One servo's lead hangs in a loop beside the forearm of a prosthetic hand, and should be kept off the edge of a plate that it passes. I need a small holder for it, on the front of that plate.

Origin at the fixing, seen from the front: x out to the side, y up. The plate is 3 mm thick. A 2.2 × 13 mm screw goes through it at the origin into a wall behind. A 3.2 mm hole through the plate, 7 mm straight above, is free for your use, but the wall behind it is closed. The line that opens the thumb, 0.8 mm thick, leaves an eyelet in the plate at x = 4, y = 24 and runs forward, down and inward. At 4 mm in front of the plate it is at x = -0.7, y = 15.4, and for each further mm forward it goes 3.2 mm down and 1.8 mm inward. It moves under load and must not rub.

The lead should pass at about x = 15, y = 18, where the plate's edge is at x = 10.6. That edge leans outward, by 0.35 mm for each mm up. It has three cores of 1.2 mm side by side, and its plug, 7.6 × 2.8 mm, is already on. It carries only its own weight and light tugs. Indoor use, ten a year.

The plug is already fitted, so the holder is open at one end: a fork that the lead is laid into from the side. Its slot is 4.6 mm wide, for a lead of about 3.8 mm, and 8 mm deep, with a round end. The lead's place lies 5 mm inside the mouth and clear of the plate's edge. The slot slopes down toward the plate, so the lead's weight or a tug can slide it to the slot's end. At a depth of 19 mm that end would lie nearly 5 mm inside the plate's edge, and the lead could come against the edge. At 8 mm all of the slot lies at least 1.4 mm outside it.

The fork is 27 mm long, 12.5 mm wide and 4 mm thick, which leaves prongs of 4 mm square, the upper one less its bevel. It is printed solid in ABS, flat on its face with the peg upward, so that the layers run along the prongs.

One screw alone would let the fork turn. A peg of 2.9 mm on its back fits the free hole and stops that. The peg is 2.5 mm long and stays within the plate. The screw passes through a rounded ear of 3.5 mm radius at the fork's corner.

The fork's upper edge at the front has a bevel of 1.5 mm, which leaves the thumb's line over 0.8 mm. A square edge would clear the line by less than 0.1 mm, which a print can't hold, so the line would rub there.

The model, in CadQuery:

```python
"""Lead clip.

The origin is on the slot's middle line and the plate's front face, at x = 2, y = 8.5 from the fixing.
x runs along the slot to its mouth, 36 degrees above the brief's x, and z runs to the front.
CLIP_AT, CLIP_SCREW and CLIP_PEG count from the forearm's axis, at x = -26, y = -43 from the fixing.
"""

import cadquery as cq

PLAY = 0.3
CLEAR_D = 3.2
PLATE_T = 3
CLIP, CLIP_ROOT, CLIP_AT, CLIP_TILT = (27, 12.5, 4, 4.6), 6, (28, 51.5), 36  # blue fork that the middle servo's lead passes through: length, width, thickness, gap
CLIP_SCREW, CLIP_PEG, CLIP_EAR = (26, 43), (26, 50), 3.5
CLIP_SLOT, CLIP_BEVEL = 8, 1.5  # the slot's depth keeps the lead outside the plate's edge; the bevel clears the thumb's line
FINE_D = 2.2

length, width, thick, gap = CLIP
tilt = cq.Location((0, 0, 0), (0, 0, 1), -CLIP_TILT)
screw_at, peg_at = (
    (tilt * cq.Location((at[0] - CLIP_AT[0], at[1] - CLIP_AT[1], 0))).toTuple()[0]
    for at in (CLIP_SCREW, CLIP_PEG)
)

slot = (
    cq.Workplane("XY")
    .center(length - CLIP_ROOT, 0)  # half of it lies past the mouth
    .slot2D(2 * CLIP_SLOT, gap)
    .extrude(thick)
)
ear = cq.Workplane("XY").pushPoints([screw_at]).circle(CLIP_EAR).extrude(thick)
screw_hole = cq.Workplane("XY").pushPoints([screw_at]).circle(FINE_D / 2 + 0.1).extrude(thick)
bevel = (
    cq.Workplane("YZ")
    .center(width / 2, thick)
    .polygon(4, 2 * CLIP_BEVEL)
    .extrude(length, both=True)
)
peg = (
    cq.Workplane("XY")
    .pushPoints([peg_at])
    .circle((CLEAR_D - PLAY) / 2)
    .extrude(-(PLATE_T - 0.5))
)

clip = (
    cq.Workplane("XY")
    .center(length / 2 - CLIP_ROOT, 0)
    .rect(length, width)
    .extrude(thick)
    .cut(slot)
    .edges("|Z and (<X or >X)")
    .fillet(1.5)
    .union(ear)
    .cut(screw_hole)
    .cut(bevel)  # bevels the upper front edge
    .union(peg)  # in a hole of the plate
)

result = clip
```
